Accessories clip onto the top of a crawler's camera mount, and this piece is what they clip to. Origin: front edge of the mount's top surface, middle; distances run back.
- Mount: M3 threads at 23.5 and 32.5, on the middle line. A 14 mm sealing bore at 12 must stay reachable from above.
- Accessory: its foot has a slot 26.7 wide and 6 deep, open at both ends, and rests on the mount's block from above, 0.5 clear of the mount.
- Its 14 mm stem drops into the sealing bore. The stem's O-ring is about 14.6 mm across and mustn't be cut on the way.
- The stem has a groove 2.6 wide and 1.5 deep, centred 3.25 above the mount, to lock it from the front with an M4 dog-point screw.
- A second M4 screw comes down through the accessory at 40.3.
- Accessory up to 0.6 kg. Wet, gritty, changed in the field with hexagon keys. 200 a year.

Two M4 threads get used every time an accessory is swapped. I put them in a separate block, so a worn thread costs a small part and not the mount. It is milled from aluminium, 26.5 × 44 × 6.5 mm, which fills the accessory's slot with 0.1 mm to each side and stops it twisting.

Two countersunk M3 screws hold it down, with their heads flush so the foot sits flat. For 0.6 kg they are ample.

The stem's hole is 14.6 mm wide with a chamfered mouth, so the O-ring slides through hardly touched and is first squeezed in the mount's bore. The lock screw runs in from the front face at half height and meets the stem's groove; there are 4.4 mm of full thread before it opens into the hole. The O-ring is as wide as the hole, so a sharp edge across its way could nick it. The hole's lower rim, which it meets on the way out, therefore has the same 0.5 mm chamfer as the mouth. The edge where the thread breaks in is chamfered from inside the hole and brushed free of burrs; the chamfer is 0.3 mm wide above and below, where the O-ring crosses it, and widens to 0.9 mm at the sides. The rear M4 thread goes through the full 6.5 mm. With one screw at each end, the accessory can't tip.

CAD program (FreeCAD, mm):

```python
"""Pod shoe. x runs across, y up and z forward; the brief's origin lies at x = 0, y = 52.5, z = 0."""

import FreeCAD as App
import Part
from FreeCAD import Vector

CLEARANCE = {1.6: 1.8, 2: 2.4, 2.5: 2.9, 3: 3.4, 4: 4.5, 5: 5.5, 6: 6.6}
SUNK_HEAD = 2.24  # head diameter of a countersunk screw, in thread diameters
LEAD_IN = 0.5
LOCK_EDGE = 0.3  # chamfer where the lock screw's thread breaks into the stem's hole
MOUNT_TOP = 52.5
STEM_Z = -12
SHOE_HALF, SHOE_H, SHOE_L, SHOE_SCREWS, STEM_D = 13.25, 6.5, 44, (-23.5, -32.5), 14
SHOE_TOP, LOCK_Y = MOUNT_TOP + SHOE_H, MOUNT_TOP + SHOE_H / 2
HEEL_SCREW_Z = -40.3
UP = Vector(0, 0, 1)
BACK = Vector(0, 1, 0)


def drilled(point, way, d, depth):
    """The cutter of a hole at a point of a face that looks along way."""
    return Part.makeCylinder(d / 2, depth, point, way * -1)


def countersunk(point, way, size, depth):
    head, hole = SUNK_HEAD * size / 2, CLEARANCE[size] / 2
    return [
        Part.makeCone(head, hole, head - hole, point, way * -1),
        drilled(point, way, 2 * hole, depth),
    ]


shoe = Part.makeBox(2 * SHOE_HALF, SHOE_H, SHOE_L, Vector(-SHOE_HALF, MOUNT_TOP, -SHOE_L))
shoe = shoe.makeFillet(1, [e for e in shoe.Edges if e.BoundBox.YLength > SHOE_H / 2])

r = STEM_D / 2 + 0.3  # the stem's O-ring is hardly touched; both rims have a lead-in for it
stem_top, stem_bottom = Vector(0, SHOE_TOP, STEM_Z), Vector(0, MOUNT_TOP, STEM_Z)
shoe = shoe.cut(drilled(stem_top, BACK, 2 * r, SHOE_H))
shoe = shoe.cut(Part.makeCone(r + LEAD_IN, r, LEAD_IN, stem_top, BACK * -1))
shoe = shoe.cut(Part.makeCone(r + LEAD_IN, r, LEAD_IN, stem_bottom, BACK))

for z in SHOE_SCREWS:
    for cutter in countersunk(Vector(0, SHOE_TOP, z), BACK, 3, SHOE_H):
        shoe = shoe.cut(cutter)
shoe = shoe.cut(drilled(Vector(0, SHOE_TOP, HEEL_SCREW_Z), BACK, 4, SHOE_H))

full = -STEM_Z - r - LOCK_EDGE  # full thread of the lock screw; the cone behind it takes off the edge that the O-ring passes
shoe = shoe.cut(drilled(Vector(0, LOCK_Y, 0), UP, 4, -STEM_Z))
shoe = shoe.cut(Part.makeCone(2, 3.2, 1.2, Vector(0, LOCK_Y, -full), UP * -1))

result = shoe.removeSplitter()
Part.show(result)
```
